We need the upright that holds the delivery robot's front bumper beam below its chassis. Heights are from the ground.

The chassis rail above is mild steel tube, 25 mm wide, with its underside at 161 mm. The beam below is the same tube, with its top at 112.5 mm and its middle at 100 mm. Both are 25 mm wide where you meet them, and your middle line lies 12.5 mm behind the rail's front end. Rail, beam and upright become one frame, which is coated afterwards. The bumper's flat backing is then screwed against the beam's front, which is flush with the rail's front end, and reaches up to 120 mm. A plug with a 25 mm square head closes the rail's front end.

If the robot drives against a wall with one end of its bumper, the nearer upright takes about 890 N rearward at the beam's middle. It works in rain and road spray. There are two on each robot, 80 a year.

The gap from beam to rail is 48.5 mm, and both neighbours are 25 mm mild steel tube. The same S235 tube, 25 x 25 x 2 mm, sawn square, meets them face to face and can be welded all round without a bracket. Its front is flush with the beam's front and the rail's end, so both front seams are ground flat before coating, for the bumper's backing and the plug.

The highest stress is at the rail. The load acts 61 mm below it, so 890 N gives 54 N m. With a section modulus of about 1,230 mm³ that is 44 MPa, far below the steel's 235.

The welds close both ends. A 4 mm hole in the rear wall, 12.5 mm above the lower end, lets the hot gas out while the last seam is made. It sits near the beam, where the bending is smaller, and faces away from the spray ahead. Water can still reach it from the front wheels behind, and would stand up to 10.5 mm deep below the hole and rust the bare inside. The hole is therefore closed with polyurethane sealant once the frame is coated and dry inside. The model below shows the tube as it goes to the welder, with the hole open.

The model, in build123d:

```python
"""Bumper post."""

from build123d import *

Y = Vector(0, 1, 0)
Z = Vector(0, 0, 1)
TUBE, TUBE_WALL, TUBE_R = 25, 2, 3
FRAME_LOW = 161
BUMPER_Z = 100


def place(point, z=Z, x=None):
    """A place with its z axis along z."""
    return Plane(origin=point, z_dir=z, x_dir=x).location


def drill(points, normal, d, depth=None):
    """Holes in the part being built: right through, or depth deep."""
    with Locations(*[place(p, normal) for p in points]):
        Hole(d / 2, depth)


def box_tube(plane, w, h, wall, r, start, end):
    """A length of rectangular tube along the plane's normal, in the part being built."""
    with BuildSketch(plane.offset(start)) as section:
        RectangleRounded(w, h, r)
        if r > wall:
            RectangleRounded(w - 2 * wall, h - 2 * wall, r - wall, mode=Mode.SUBTRACT)
        else:
            Rectangle(w - 2 * wall, h - 2 * wall, mode=Mode.SUBTRACT)
    extrude(section.sketch, end - start, dir=plane.z_dir)


ALONG_Z = Plane.XY

with BuildPart() as post:
    box_tube(ALONG_Z, TUBE, TUBE, TUBE_WALL, TUBE_R, BUMPER_Z + TUBE / 2, FRAME_LOW)
    drill([(0, -TUBE / 2, BUMPER_Z + TUBE)], Y, 4, 2 * TUBE_WALL)  # vents the weld; closed with sealant after coating

result = post.part
```
